Five cables end in a robot's forearm and are plugged into the leads of the two wrist motors and of a signal socket. This part carries the couplings and anchors the cables before them.
- Coordinates x, z in the forearm's side view, y across it; forward is −x; mm.
- Two posts with M4 threads end at y = 7, at (−202, −19) and (−202, −30).
- Five snap-in couplings, 13 × 10 in the body, made for a 2 mm panel. Their flanges are 15 wide along x. Plugs enter from −y, leads leave toward +y.
- Cables and air tubes arrive from a loose loop below, at about z = −39, and must be tied there: the forearm's roll of ±170° winds that loop.
- A motor fills the space from x = −214 forward; the roof is at z = 46.
- Plugs are pushed in and pulled by hand.
- Dry inside; 400 a year.

The couplings ask for a 2 mm panel, so I take 2 mm galvanised DX51D sheet and laser-cut it, with every window in the same cut.

The five windows are 13.2 × 10.2 mm and stand in a cross: three above each other at x = −182 and one on each side. Their pitch is 16 mm along x and 13 mm along z. That leaves 2.8 mm of sheet between neighbours and 1 mm between the flanges. The outline follows the group closely and stays 6 mm from the motor.

Both M4 holes are at one edge, where the posts are. Below, a 30 mm wide tongue is bent square toward −y and makes a foot at z = −31, just above the incoming lines. Two Ø3.4 holes in it take the ties, so the winding loop pulls on the foot and not on the plugs.

The part in CadQuery (millimetres):

```python
"""Forearm tie plate. The harness is tied under its foot, between its loose loop and its plugs.
Drawn lying flat: x is the forearm's x, y is its z, and z = 0 is the face at the forearm's y = 9, from where z rises toward its -y."""

import math
import cadquery as cq

COUPLINGS = {"J6 power": (6, -182, -5), "J6 encoder": (9, -198, -1), "J5 power": (6, -182, 8), "J5 encoder": (9, -166, -1), "signal": (9, -182, 21)}
COUPLING_SOCKET = (13, 10)
CLEAR = {2.5: 2.9, 3: 3.4, 4: 4.5, 5: 5.5, 6: 6.6, 8: 9}
SHELF_THICK = 2
FORE_TIE = [(-202, -30, 6), (-193, -25, -3), (-158, -19, 3), (-158, 4.5, 3), (-167, 12, -4), (-175, 26.5, 3), (-189, 26.5, 3), (-205, 4.5, 3)]  # plate of the forearm's couplings
FORE_TIE_SCREWS = [(-202, -19), (-202, -30)]
FORE_FOOT, FORE_TIE_HOLES = (-185, -155, -16, -31, 18), [(-180, 12), (-160, 12)]  # the harness is tied under its foot: from x, to x, z of its root and of its middle, reach


def polar(r, angle):
    return r * math.cos(math.radians(angle)), r * math.sin(math.radians(angle))


def wrap(circles):
    """The arcs (start, middle, end) of an outline; straight tangents join them."""
    normals = []
    for (xa, ya, ra), (xb, yb, rb) in zip(circles, circles[1:] + circles[:1]):
        length = math.hypot(xb - xa, yb - ya)
        normals.append(math.degrees(math.atan2(yb - ya, xb - xa) - math.acos((ra - rb) / length)))
    arcs = []
    for (x, y, r), first, last in zip(circles, normals[-1:] + normals, normals):
        sweep = (last - first) % 360 if r > 0 else -((first - last) % 360)
        points = [polar(r, first + sweep * k) for k in (0, 0.5, 1)]
        arcs.append([(x + dx, y + dy) for dx, dy in points])
    return arcs


def outline(circles):
    arcs = wrap(circles)
    wire = cq.Workplane("XY").moveTo(*arcs[0][0])
    for (_, middle, end), following in zip(arcs, arcs[1:]):
        wire = wire.threePointArc(middle, end).lineTo(*following[0])
    return wire.threePointArc(*arcs[-1][1:]).close()


def bent_foot(x0, x1, root, z, reach, thick):
    """Sheet along a middle line, bent at one thickness inside."""
    inner, outer = thick, 2 * thick
    bend = z + 1.5 * thick
    return (
        cq.Workplane("YZ", origin=(x0, 0, 0))
        .moveTo(root, 0)
        .lineTo(bend, 0)
        .tangentArcPoint((-outer, outer))
        .lineTo(z - thick / 2, reach)
        .lineTo(z + thick / 2, reach)
        .lineTo(z + thick / 2, outer)
        .tangentArcPoint((inner, -inner))
        .lineTo(root, thick)
        .close()
        .extrude(x1 - x0)
    )


# The flat part of the forearm's plate, with a window for each coupling
w, h = (size + 0.2 for size in COUPLING_SOCKET)
windows = (
    cq.Workplane("XY")
    .pushPoints([(x, z) for _, x, z in COUPLINGS.values()])
    .rect(w, h)
    .extrude(SHELF_THICK)
    .edges("|Z")
    .fillet(0.5)
)
screws = cq.Workplane("XY").pushPoints(FORE_TIE_SCREWS).circle(CLEAR[4] / 2).extrude(SHELF_THICK)
plate = outline(FORE_TIE).extrude(SHELF_THICK).cut(windows).cut(screws)

x0, x1, root, z, reach = FORE_FOOT
foot = bent_foot(x0, x1, root, z, reach, SHELF_THICK)
ties = (
    cq.Workplane("XZ", origin=(0, z, 0))
    .pushPoints(FORE_TIE_HOLES)
    .circle(CLEAR[3] / 2)
    .extrude(SHELF_THICK, both=True)
)

result = plate.union(foot).cut(ties)
```
